A carburettor's round spigot, 10.97 mm in diameter, stands in an 11 mm socket and must be locked there at any angle. A 5 mm cross bore, 17 mm long, breaks into the socket's side. Its axis passes 7.3 mm from the spigot's axis, at right angles to it, and the spigot lies opposite its middle.

Two locking pieces sit in that bore, one from each end, and an M2.5 × 14 cap screw pulls them together. You are designing the piece that takes the screw's thread. The screw's head bears on the other piece, 8 mm from the middle, so its tip comes 6 mm past the middle on your side. On your side nothing may stand out of the bore.

The throttle linkage can pull with 30 N at 16.4 mm from the spigot's axis, a torque of 0.5 N m. Expect fuel, salt water and vibration. 3,000 a year.

The piece has to turn the screw's pull into a sideways squeeze. I make it a sleeve 4.94 in diameter with a scallop of 6 mm radius in its side. The radius is larger than the spigot's, so the two touch on a slope of 16° as drawn. The screw first takes up the play, 0.03 in the cross bore and 0.015 in the socket. The spigot then bears on the scallop's outer edge, where the slope is 27°.

Holding 0.5 N m by friction of 0.15 on both sides of the spigot takes 492 / (2 × 0.15 × 5.485) = 300 N sideways. With the same friction, an angle of 8.5°, on the slopes and in the bore, the pair gives 2 / (tan 35.8° + 0.15) = 2.3 times the screw's pull, so some 130 N is enough, which is little for an M2.5 screw.

The sleeve starts 0.5 from the middle, which leaves 1 mm between the pair for drawing up, and ends at 8, inside the bore. The screw engages 5.5 mm of thread. Stainless 303 turns well from bar and stands salt splashes if it is oiled after a run.

The model, in CadQuery:

```python
"""Tapped sleeve."""

from math import cos, radians, sin
import cadquery as cq

PLAY = 0.03
SCREW_D = 2.5
SPIGOT_D = 11
CLAMP_AT = (7.3, 19.6)
SLEEVE_D, SLEEVE_IN, SLEEVE_OUT = 5, 0.5, 8
SCALLOP_R, WEDGE = 6, radians(16)
SCALLOP_X = -CLAMP_AT[0] - (SCALLOP_R - (SPIGOT_D - PLAY) / 2) * cos(WEDGE)
SCALLOP_Z = -(SCALLOP_R - (SPIGOT_D - PLAY) / 2) * sin(WEDGE)
TO_Y = "ZX"


def half_section(profile):
    """Half section of a turned shape about z, closed along the axis."""
    points = [(0, profile[0][1]), *[(d / 2, z) for d, z in profile], (0, profile[-1][1])]
    return cq.Workplane("XZ").polyline(points).close()


SLEEVE_PROFILE = [(SLEEVE_D - 2 * PLAY, SLEEVE_IN), (SLEEVE_D - 2 * PLAY, SLEEVE_OUT - 0.2), (SLEEVE_D - 0.5, SLEEVE_OUT)]
hole = SCREW_D

scallop = (
    cq.Workplane(TO_Y)
    .center(SCALLOP_Z, SCALLOP_X)
    .circle(SCALLOP_R)
    .extrude(SLEEVE_D, both=True)
)

sleeve = (
    half_section(SLEEVE_PROFILE)
    .revolve(360, (0, 0, 0), (0, 1, 0))
    .faces(">Z")
    .workplane()
    .hole(hole)
    .cut(scallop)
)

result = sleeve
```
